- A crawler's track sprocket sits on the overhanging end of its drive shaft. This part catches the shaft's outer end when the sprocket takes a knock, and otherwise must not touch it.
- Axial sizes from the shaft's end face, outward positive, in mm.
- Shaft end: a polymer bush, 8 bore, from −8 to 0, turning at 27 rpm.
- Outer cover plate: inner face at +3, 3 thick, with a countersunk M4 x 12 screw on the shaft's axis. The plate's position can be a few tenths off.
- The space between plate and shaft is open to sea water and grit.
- Needed: 40 a year.

A third bearing on the shaft would fight the two it already has, as the plate can't be placed exactly. The pin therefore has a journal of 7.4 mm in the 8 mm bush: 0.3 mm of play all round, which takes up the plate's error and closes only under a knock.

The journal reaches 7.5 mm into the bush and stops 0.5 mm short of its inner end. A collar of 12 mm diameter and 2 mm thickness seats against the plate, and stays 1 mm clear of the turning shaft.

An M4 thread runs right through the pin and takes the plate's screw, which leaves a wall of 1.7 mm in the journal. The part is turned from 316 and passivated for the sea water. Journal and thread come from one chucking, so they share an axis; then the back is faced.

CAD program (CadQuery, mm):

```python
"""Steady pin. z points outward; the shaft's end face lies at z = SHAFT_NOSE, and the cover plate's inner face at z = TRACK_HALF."""

import cadquery as cq

LEAD_IN = 0.3
TRACK_HALF = 11
SHAFT_NOSE = 8
STEADY_D, STEADY_BUSH, STEADY_PLAY = 8, (10, 8), 0.6  # the pin takes knocks on the sprocket, and runs free otherwise

foot = SHAFT_NOSE - STEADY_BUSH[1] + 0.5
shoulder = SHAFT_NOSE + 1

result = (
    cq.Workplane("XY", origin=(0, 0, foot))
    .circle((STEADY_D - STEADY_PLAY) / 2)
    .extrude(shoulder - foot)
    .faces(">Z")
    .workplane()
    .circle(12 / 2)
    .extrude(TRACK_HALF - shoulder)
    .faces("<Z or >Z")
    .edges()
    .chamfer(LEAD_IN)
    .faces(">Z")
    .workplane()
    .hole(4)
)
```
